- Backs the 1.2 mm left wall of an oven cabinet where the door's two hinges are screwed on. One per oven, 300 a year.
- Datum: y from the cabinet's front, z from the floor.
- Hinge screws: M6, at y 18, z 162, 188, 214, 826, 852 and 878. They reach 6.4 mm past the wall's inner face. Hinge leaves, slotted for setting the door, lie outside as far as y 30.
- Load: the door weighs 45 kg, its middle is 438 mm from the pins, and the hinges are 664 mm apart. One hinge is pulled off the wall with 45 x 9.81 x 438 / 664 = 290 N: the lower with the door shut, the upper with it open 180°. Springs in the door add 203 N forward on each.
- Room: 8.8 mm deep behind the wall, from y 3.2 backward, and 847.6 mm high between the wall's lips.

Six M6 threads have to hold a 45 kg door on a wall that is too thin to be tapped. A flat bar does this with sawing, drilling and tapping alone, so I use S235, 40 x 8 mm and 845 mm long.

- **8 mm thick:** the screws reach 6.4 mm in, so all of that length is in thread and their ends stay inside the bar. It also fits the 8.8 mm gap.
- **40 mm wide:** from y 3.2 it runs to 43.2, 13 mm past the hinge leaves, so a leaf can't dent the skin at its rear edge.
- **One bar for both hinges:** it fills the height between the wall's lips and is welded to them and along the wall. The 290 N then spreads into the whole side, where two short blocks would pull on the skin alone.

The threads have fixed places, as the hinge leaves do the adjusting. Once welded in, it is powder coated with the cabinet, with the six threads plugged, as powder in them would stop the screws.

The part in OpenSCAD (millimetres):

```openscad
// Hinge post, drawn about its own middle, which stands at POST_AT: x from the cabinet's middle, y from its front, z from the floor.

$fn = 96;

BOTH = [-1, 1];

WIDTH = 860;
PLINTH_Z = 100;
SEAM_Z = 950;
SKIN = 1.2;
SIDE_X = WIDTH / 2;
CABINET_Z = (SEAM_Z + PLINTH_Z) / 2;
FRONT_T = 2;
// welded along the side, and to its lips at both ends
POST_W = 40;
POST_T = 8;
POST_L = 845;
MID_Z = 520;
DOOR_BACK = -15;
HINGE_T = 8;
HINGES_APART = 664;
HINGE_SCREW_OFF = 25.5;
HINGE_SCREW_PITCH = 26;
HINGE_X = -SIDE_X - HINGE_T;
HINGE_Y = DOOR_BACK / 2;
POST_AT = [-(SIDE_X - SKIN - POST_T / 2), SKIN + FRONT_T + POST_W / 2, CABINET_Z];
HINGES = [for (s = BOTH) [HINGE_X, HINGE_Y, MID_Z + s * HINGES_APART / 2]];
LEAF_HOLES = [for (z = row(HINGE_SCREW_PITCH, 3)) [0, HINGE_SCREW_OFF, z]];
FIXED_LEAF_SCREWS = [for (at = HINGES, hole = LEAF_HOLES) at + hole];

sizes = [POST_T, POST_W, POST_L];
thread = 6;

// So many places at this pitch, evenly about 0.
function row(pitch, count) = [for (k = [0 : count - 1]) pitch * (k - (count - 1) / 2)];

// A hole under the head of each screw, in the piece that stands at piece_at.
module holes(screws, d, depth, piece_at = [0, 0, 0]) {
    for (at = screws)
        translate(at - piece_at)
            rotate([0, 90, 0])
                cylinder(d = d, h = depth);
}

difference() {
    cube(sizes, center = true);
    holes(FIXED_LEAF_SCREWS, thread, 3 * sizes[0], POST_AT);
}
```
